Drinks get spilt in the robot's cabins, and there are door motors underneath. We want a removable floor that keeps half a litre in either half while the robot stands.

Measure x from the middle, y back from the cabin's mouth, z from the cabin floor. The cabin is 390 wide at the mouth and 385 deep; each side wall leans in by 0.6° toward the back, and the floor rises by the same angle, 4 mm in all. The floor corners have a 26 mm radius along the sides, and the corners at the back have 18 mm. The cabin floor has two openings, x = 42 to 166 and 180 deep, which you must bridge; in the front 81 mm they start at x = 31 to 36 and run right out to the sides.

A 3 mm partition stands on the centre line with its foot at z = 26. M3 standoffs, 4.2 mm across, wait at (±112, 19), their tops 0.3 mm above the floor's level. Keep clear of an 8 mm rod at (±185, 70) and a door pin at (±153, 14). Goods weigh 100 N. A UV-C lamp shines on it. Two per robot, 6,000 a year.

The tray reaches from wall to wall, 2.1 mm short of each side, and a sponge strip round the rim closes that gap. Its rim is 26 mm high, level with the partition's foot, and a ridge of that height divides it into two basins. Each basin, roughly 180 × 370 × 20 mm, holds over a litre. In a stop of 1 m/s² the liquid piles up in front, and only about a third of a litre stays in.

Two rails on the ridge, 3.6 apart, guide the partition. The front corners are swept back in a large curve, clear of the door's pin and rod. A screw hole in the basin would leak, so the front lip steps round each screw and leaves it outside.

ASA stands sunlight better than ABS does, but the lamp's UV-C is harsher: it yellows the surface and in time makes it brittle. Before the mould is ordered, a plate of this ASA must be aged under the lamp for the hours that the tray will see. The part is moulded 3 mm thick to carry the goods over the openings, and the ridge is hollow underneath, so it does not sink. The basins' inside corners have a radius of at least 1.5 mm for wiping. The rails' feet are sharp, and the groove between them needs a brush once the partition is out.

CAD program (CadQuery, mm):

```python
"""Drip tray. The cabin's floor from wall to wall. It keeps what is spilt; with the partition and two screws out it lifts, and leaves by the doors on a slant.

Here y = 0 is the robot's middle, so the cabin's mouth lies at y = -228; z = 0 is the tray's underside, on the cabin floor.
"""

import math
import cadquery as cq

THIN_WALL = 2.5
DRAFT = 0.6
CORNER_R = 1.5
SLOT_TOP = 242
LEVEL = 347  # from the lower cabin to the upper
CABIN_W = 390
CABIN_D = 385
LINER_WALL = 3
CABIN_FRONT, CABIN_Z = -228, 253.5
CABIN_BACK = CABIN_FRONT + CABIN_D
DRIP_RIM = 26
DRIP_GAP = 2.1
DRIP_BACK, DRIP_R = 155.2, (24, 16)
DRIP_FRONT = [(146, -226, 100), (172, -146, 5), (200, -146)]  # clear of the doors' sweep and the guide rods
DRIP_SCREW, DRIP_BAY_W, DRIP_STANDOFFS = (112, -209), 10, {0: 12, LEVEL: 20}
SPINE_W, SPINE_RAIL, PARTITION_T = 10, (2, 4), 3
SIDES = (1, -1)  # right and left, seen from the front
FAR = 400


def tan(degrees):
    return math.tan(math.radians(degrees))


def pair(pitch):
    return [(-pitch / 2, 0), (pitch / 2, 0)]


def outline(corners):
    """A sketch through corners (u, v) or (u, v, radius)."""
    points = [c[:2] for c in corners]
    sketch = cq.Sketch().polygon([*points, points[0]])
    for u, v, radius in (c for c in corners if len(c) == 3):
        sketch = sketch.reset().vertices(cq.NearestToPointSelector((u, v, 0))).fillet(radius)
    return sketch.reset()


def across(corners):
    """An outline (y, z) drawn from the side and run along x."""
    return cq.Workplane("YZ", origin=(-FAR, 0, 0)).polyline(corners).close().extrude(2 * FAR)


def symmetric(path):
    return [(-u, *rest) for u, *rest in path[::-1]] + list(path)


def sunk(corners, top, foot, draft):
    """A plan that has its size at the top, and narrows downward by its draft."""
    return cq.Workplane(origin=(0, 0, top)).placeSketch(outline(corners)).extrude(foot - top, taper=draft)


def creases(body):
    """The edges at which two faces meet at an angle."""
    faces = [(face, face.Edges()) for face in body.faces().vals()]
    found = []
    for edge in body.edges().vals():
        middle = edge.positionAt(0.5)
        sides = [face.normalAt(middle) for face, edges in faces if any(edge.isSame(e) for e in edges)]
        if math.degrees(sides[0].getAngle(sides[-1])) > 10:
            found.append(edge)
    return found


def liner_taper(y):
    return (y - CABIN_FRONT) * tan(DRAFT)


def drip_tray_pan(inset=0):
    """The tray's floor, sides and back, which follow the liner's, or what lies the given depth inside them."""
    gap, top = DRIP_GAP + inset, DRIP_RIM + 2
    plan = symmetric([(CABIN_W / 2 - liner_taper(y) - gap, y) for y in (CABIN_FRONT - 10, DRIP_BACK - inset)])
    return (
        sunk(plan, top, inset, DRAFT)
        .edges("<Z")
        .filter(lambda edge: abs(edge.Center().x) > 1)
        .fillet(DRIP_R[0] - inset)
        .faces(">Y")
        .edges()
        .filter(lambda edge: edge.Center().z < top - 0.5)
        .fillet(DRIP_R[1] - inset)
    )


def drip_tray_lip(inset=0):
    """All that lies behind the tray's front."""
    (corner_x, front, radius), (neck_x, jamb, crook), (end_x, _) = DRIP_FRONT
    shift = inset * math.tan(math.atan2(jamb - front, neck_x - corner_x) / 2)
    corners = [
        (corner_x - shift, front + inset, radius - inset),
        (neck_x - shift, jamb + inset, crook + inset),
        (end_x, jamb + inset),
        (end_x, FAR),
    ]
    return sunk(symmetric(corners), DRIP_RIM + 4, -2, DRAFT)


def drip_tray_spine(inset=0):
    """The ridge between the two compartments, or what lies the given depth inside it."""
    flank = [(SPINE_W / 2 - inset + (DRIP_RIM - z) * tan(2), z) for z in (-LINER_WALL, DRIP_RIM - inset)]
    return cq.Workplane("XZ", origin=(0, FAR, 0)).polyline(symmetric(flank)).close().extrude(2 * FAR)


def drip_tray_bays(grow=0, foot=LINER_WALL, draft=DRAFT):
    """The lip steps round each screw, so that no hole lies in the wet."""
    (x, y), half = DRIP_SCREW, DRIP_BAY_W / 2 + grow
    bay = symmetric([(half, y - 30), (half, y + half, half - 1)])
    return [sunk(bay, DRIP_RIM + 6, foot, draft).translate((side * x, 0, 0)) for side in SIDES]


def rounded_under_rim(body, radius):
    edges = [edge for edge in creases(body) if edge.Center().z < DRIP_RIM - 0.01]
    return body.newObject(edges).fillet(radius)


rail_w, rail_h = SPINE_RAIL
above_rim = cq.Workplane(origin=(0, 0, DRIP_RIM)).box(3 * FAR, 3 * FAR, FAR, centered=(True, True, False))
tray = rounded_under_rim(drip_tray_pan().intersect(drip_tray_lip()), LINER_WALL).cut(above_rim)

ends = [(DRIP_FRONT[0][1] + LINER_WALL + 1, -LINER_WALL), (CABIN_BACK - DRIP_GAP - LINER_WALL - 1, -LINER_WALL)]
ends += [(y + lean, DRIP_RIM) for (y, _), lean in zip(ends[::-1], (-0.5, 0.5))]
wet = drip_tray_pan(LINER_WALL).intersect(drip_tray_lip(LINER_WALL)).cut(drip_tray_spine())
for bay in drip_tray_bays(THIN_WALL, 0, -DRAFT):
    wet = wet.cut(bay)
hollows = [wet, drip_tray_spine(LINER_WALL).intersect(across(ends)), *drip_tray_bays()]
for hollow in hollows:
    tray = tray.cut(rounded_under_rim(hollow, CORNER_R))

# the partition slides between two rails
rails = (
    cq.Workplane(origin=(0, CABIN_FRONT + CABIN_D / 2, DRIP_RIM))
    .pushPoints(pair(PARTITION_T + 0.6 + rail_w))
    .slot2D(CABIN_D - 12, rail_w, 90)
    .extrude(rail_h, taper=3)
)
tray = tray.union(rails)

screws = [(side * DRIP_SCREW[0], DRIP_SCREW[1]) for side in SIDES]
tray = tray.cut(cq.Workplane(origin=(0, 0, -4)).pushPoints(screws).circle(3.4 / 2).extrude(8))
seat_z = SLOT_TOP + DRIP_STANDOFFS[0] - CABIN_Z - liner_taper(DRIP_SCREW[1])
for x, y in screws:  # the standoffs' seats
    seat = cq.Solid.makeCone(3, 4, 1, cq.Vector(x, y, seat_z), cq.Vector(0, 0, -1))
    tray = tray.cut(cq.Workplane(obj=seat))

result = tray
```
